This is the catching face of a docking station for a floating 5.2 kg platform that arrives at 10 mm/s, up to 20 mm off to the side and 1° askew. Measure from the front face, the centreline and the table. The platform's probe is 24 mm high, centred 46 mm up, and ends in a 22 mm disc that docks 28.5 mm behind the face, 229 mm ahead of the platform's centre. A face 94 mm wide then bears on ours with 12 N. A frame and a magnet carrier bolt on at a plane 29.5 mm back, with M4 screws 56 mm to each side (28 and 66 mm up) and 37 mm to each side (29 and 63 mm up). Hall switches, 5 × 30 mm, stand upright 11.5 mm back and 38 mm to each side, their lower ends 49.6 mm up. A cap over each is held by a 2.9 mm tapping screw 19.5 mm back, in line with the switch, and two of 2.2 mm, 13.5 mm back and 6.2 mm to each side of that line. At each top edge a 2.2 mm screw, 14.5 mm back and 59 mm from the centreline, anchors a wire tie. Two a year.

One degree over 229 mm adds 4 mm, so the entry must catch 24 mm. I cut a V with a 72 mm mouth: 36 mm less the disc's 11 mm radius leaves 25 mm. It narrows over 27.5 mm, at about 42° each side, to a 23 mm throat that centres the disc within 0.5 mm. The probe moves only in a plane, so the V is simply 30 mm high, 3 mm clear above and below.

The probe must slide, not catch on layer edges. I print the block in PLA on its underside, so the layers run along the approach, with support under the V's roof.

The frame's screws enter from the front in 8.6 mm counterbores, outside the bearing face. The magnet carrier's go into inserts at the back. The Hall switches drop into 5.4 mm holes from the top.

CAD program (build123d, mm):

```python
"""Dock front.

x runs from the docked platform's centre, so the front face is at x = 200.5; y = 0 is the centreline and z = 0 the table.
"""

from build123d import *

CLEAR = {2.5: 2.9, 3: 3.4, 4: 4.5, 5: 5.5, 6: 6.6}
PILOT, PILOT_SMALL = 2.3, 1.8  # for 2.9 and 2.2 tapping screws
INSERT_M4 = (5, 6)
DOCK_Z, DOCK_FRONT = 46, 200.5  # height of the probe's axis; front face, on which the docked platform's face bears
PROBE_H = 24
V_MOUTH_W, V_THROAT_W, V_THROAT_X = 36, 11.5, 228  # half widths; flanks at 42 degrees take 20 mm of side error together with 1 degree of heading error
HALL_X = 212
HALL_Y = 38
HALL_D = 5
HALL_FLOOR = 49.6
DOCK_SEAM = 230
DOCK_HALF_W = 64
DOCK_UNDER = 17
DOCK_TOP = 80
DOCK_EDGE = 6
DOCK_SCREWS, DOCK_SCREW_X = [(y, z) for y in (-56, 56) for z in (28, 66)], 220
CAP_X = 217
CAP_SCREW_X = 3
CAP_SMALL_SCREWS = [(-3, -6.2), (-3, 6.2)]
EDGE_SCREW = (215, 59, 76)
FLANGE_SCREWS = [(y, z) for y in (-37, 37) for z in (29, 63)]
CUT = Mode.SUBTRACT
UP = (Align.CENTER, Align.CENTER, Align.MIN)


def about(width, middle=0):
    """The span of that width."""
    return (middle - width / 2, middle + width / 2)


def both_sides(half):
    """A closed outline from its half on the plus side."""
    return [*half, *[(a, -b) for a, b in reversed(half) if b]]


def aim(point, direction):
    """A place whose z axis runs along the direction."""
    return Location(Plane(point, z_dir=direction))


def block(x, y, z, mode=Mode.ADD):
    with Locations((sum(x) / 2, sum(y) / 2, sum(z) / 2)):
        Box(abs(x[1] - x[0]), abs(y[1] - y[0]), abs(z[1] - z[0]), mode=mode)


def rod(d, start, end, mode=Mode.ADD):
    way = Vector(end) - Vector(start)
    with Locations(aim(start, way)):
        Cylinder(d / 2, way.length, align=UP, mode=mode)


def posts(d, points, span, mode=Mode.ADD):
    with Locations(*[(x, y, min(span)) for x, y in points]):
        Cylinder(d / 2, abs(span[1] - span[0]), align=UP, mode=mode)


def holes(d, points, span):
    posts(d, points, span, CUT)


def prism(plane, outline, span, radius=0, mode=Mode.ADD):
    with BuildSketch(plane.offset(span[0])) as section:
        Polygon(*outline, align=None)
        if radius:
            fillet(section.vertices(), radius)
    extrude(section.sketch, amount=span[1] - span[0], dir=plane.z_dir, mode=mode)


def dock_section(part, span, top):
    block(span, about(2 * DOCK_HALF_W), (DOCK_UNDER, top))
    chamfer(part.edges().filter_by(Axis.X).group_by(Axis.Z)[-1], DOCK_EDGE)


with BuildPart() as front:
    dock_section(front, (DOCK_FRONT, DOCK_SEAM), DOCK_TOP)
    prism(Plane.XY, both_sides([(DOCK_FRONT, V_MOUTH_W), (V_THROAT_X, V_THROAT_W), (DOCK_SEAM, V_THROAT_W)]), about(PROBE_H + 6, DOCK_Z), mode=CUT)
    for y, z in DOCK_SCREWS:
        rod(CLEAR[4], (DOCK_FRONT, y, z), (DOCK_SEAM, y, z), CUT)
        rod(8.6, (DOCK_FRONT, y, z), (DOCK_SCREW_X, y, z), CUT)
    for y, z in FLANGE_SCREWS:
        rod(INSERT_M4[0], (DOCK_SEAM - INSERT_M4[1] - 2, y, z), (DOCK_SEAM, y, z), CUT)
    for side in (-1, 1):
        holes(HALL_D + 0.4, [(HALL_X, side * HALL_Y)], (HALL_FLOOR, DOCK_TOP))
        holes(PILOT, [(CAP_X + CAP_SCREW_X, side * HALL_Y)], (DOCK_TOP - 9, DOCK_TOP))
        holes(PILOT_SMALL, [(CAP_X + x, side * HALL_Y + y) for x, y in CAP_SMALL_SCREWS], (DOCK_TOP - 6, DOCK_TOP))
        block(about(5, EDGE_SCREW[0]), (side * (EDGE_SCREW[1] - 4), side * DOCK_HALF_W), (EDGE_SCREW[2], DOCK_TOP), CUT)  # notch and anchor screw for a wire tie
        holes(PILOT_SMALL, [(EDGE_SCREW[0], side * EDGE_SCREW[1])], (EDGE_SCREW[2] - 5, EDGE_SCREW[2]))

result = front.part
```
